A rigger opens and locks a plate clamp with this hand lever. Datum is its pivot; the lever lies level, pointing to -x, and turns between two side plates 31 mm apart.

It pivots on two separate stubs, one on each plate, 12 mm thick and 4 mm long, with 15 mm heads on their inner ends. A spring 17.5 mm wide runs in the middle and hooks on a 5 mm pin at (-43, 4).

Turned down by 47.5 degrees, the lever must rest in notches of 3.2 mm radius in two links, 5 mm thick with outer faces 30.2 mm apart. The notches' centres are then at (12.5, -27.8). On the way there it pushes along the links' edges. Folded up, it rests on a 6 mm pin at (31, 38). A chain of 4 mm wire hangs from its outer end. Allow for 300 N by hand. It lives outdoors and costs must stay low; 4,000 a year.

The spring needs the middle free, so the lever is a U with an arm at each side. It is cut by laser from 3 mm S355 strip and bent in a press, with no forging die to pay for. Outside it measures 29.6 mm, which leaves 0.7 mm to each side plate and puts the arms in line with the links. Inside there is 23.6 mm for the spring.

Turning the notch's place back by 47.5 degrees gives (-12, -28), so each arm has a nose there with a 3 mm radius. A 3 mm fillet eases its root.

The arms are 20 mm wide, and the bend is 56.5 mm from the pivot. With 300 N at the end, each arm bends at the 12.2 mm pivot hole with 150 N x 56 mm / 155 mm³ = 54 MPa, so thin strip will do. The spring's pin is pressed through both arms. An 8 mm hole in the bend takes the chain.

The part in FreeCAD (millimetres):

```python
"""Lever."""

import FreeCAD as App
import Part
from FreeCAD import Vector
from math import acos, atan2, cos, degrees, hypot, radians, sin


def polar(radius, angle):
    return Vector(radius * cos(radians(angle)), radius * sin(radians(angle)), 0)


GAP = 31
PIN_D = 5
LEVER_T, LEVER_W, LEVER_L, LEVER_SPAN = 3, 20, 56.5, GAP - 1.4
ANCHOR_AT = (-43, 4)
CHAIN_HOLE = 8
CHAIN_DROP = 3
NOSE_AT = Vector(-12, -28, 0)
NOSE_R = 3
PIVOT_HOLE = 12.2


def bearing(vector):
    return degrees(atan2(vector.y, vector.x))


def lever_arm(length):
    """One arm, reaching so far from the pivot, with its nose."""
    r = LEVER_W / 2
    spread = degrees(acos((r - NOSE_R) / hypot(NOSE_AT.x, NOSE_AT.y)))
    flanks = [bearing(NOSE_AT) + side * spread for side in (-1, 1)]
    nose = [NOSE_AT + polar(NOSE_R, angle) for angle in (flanks[0], bearing(NOSE_AT), flanks[1])]
    # where the nose's flank meets the arm's lower edge
    corner = (r + r * sin(radians(flanks[0]))) / cos(radians(flanks[0]))
    top_left = Vector(-length, r, 0)
    bottom_left = Vector(-length, -r, 0)
    bottom_right = Vector(corner, -r, 0)
    head_start = polar(r, flanks[1])
    head_end = Vector(0, r, 0)
    outline = [
        Part.LineSegment(top_left, bottom_left),
        Part.LineSegment(bottom_left, bottom_right),
        Part.LineSegment(bottom_right, nose[0]),
        Part.Arc(nose[0], nose[1], nose[2]),
        Part.LineSegment(nose[2], head_start),
        Part.Arc(head_start, Vector(r, 0, 0), head_end),
        Part.LineSegment(head_end, top_left),
    ]
    face = Part.Face(Part.Wire([curve.toShape() for curve in outline]))
    face.translate(Vector(0, 0, -LEVER_SPAN))
    arm = face.extrude(Vector(0, 0, 2 * LEVER_SPAN))
    inner_edge = min(arm.Edges, key=lambda edge: edge.CenterOfMass.distanceToPoint(bottom_right))
    return arm.makeFillet(LEVER_T, [inner_edge])


def lever_u(span):
    """The room inside a U of that width, about the lever's bend."""
    r = span / 2
    bend_x = LEVER_SPAN / 2 - LEVER_L
    a = Vector(LEVER_L, -LEVER_L, r)
    b = Vector(bend_x, -LEVER_L, r)
    c = Vector(bend_x, -LEVER_L, -r)
    d = Vector(LEVER_L, -LEVER_L, -r)
    outline = [
        Part.LineSegment(a, b),
        Part.Arc(b, Vector(bend_x - r, -LEVER_L, 0), c),
        Part.LineSegment(c, d),
        Part.LineSegment(d, a),
    ]
    face = Part.Face(Part.Wire([curve.toShape() for curve in outline]))
    return face.extrude(Vector(0, 2 * LEVER_L, 0))


pin_holes = [
    Part.makeCylinder(PIVOT_HOLE / 2, 2 * LEVER_SPAN, Vector(0, 0, -LEVER_SPAN)),
    Part.makeCylinder(PIN_D / 2, 2 * LEVER_SPAN, Vector(*ANCHOR_AT, -LEVER_SPAN)),
]
chain_hole = Part.makeCylinder(
    CHAIN_HOLE / 2,
    3 * LEVER_T,
    Vector(-LEVER_L - LEVER_T, -CHAIN_DROP, 0),
    Vector(1, 0, 0),
)

lever = (
    lever_u(LEVER_SPAN)
    .cut(lever_u(LEVER_SPAN - 2 * LEVER_T))
    .common(lever_arm(LEVER_L + 1))
    .cut(pin_holes)
    .cut(chain_hole)
)

result = lever
Part.show(result)
```
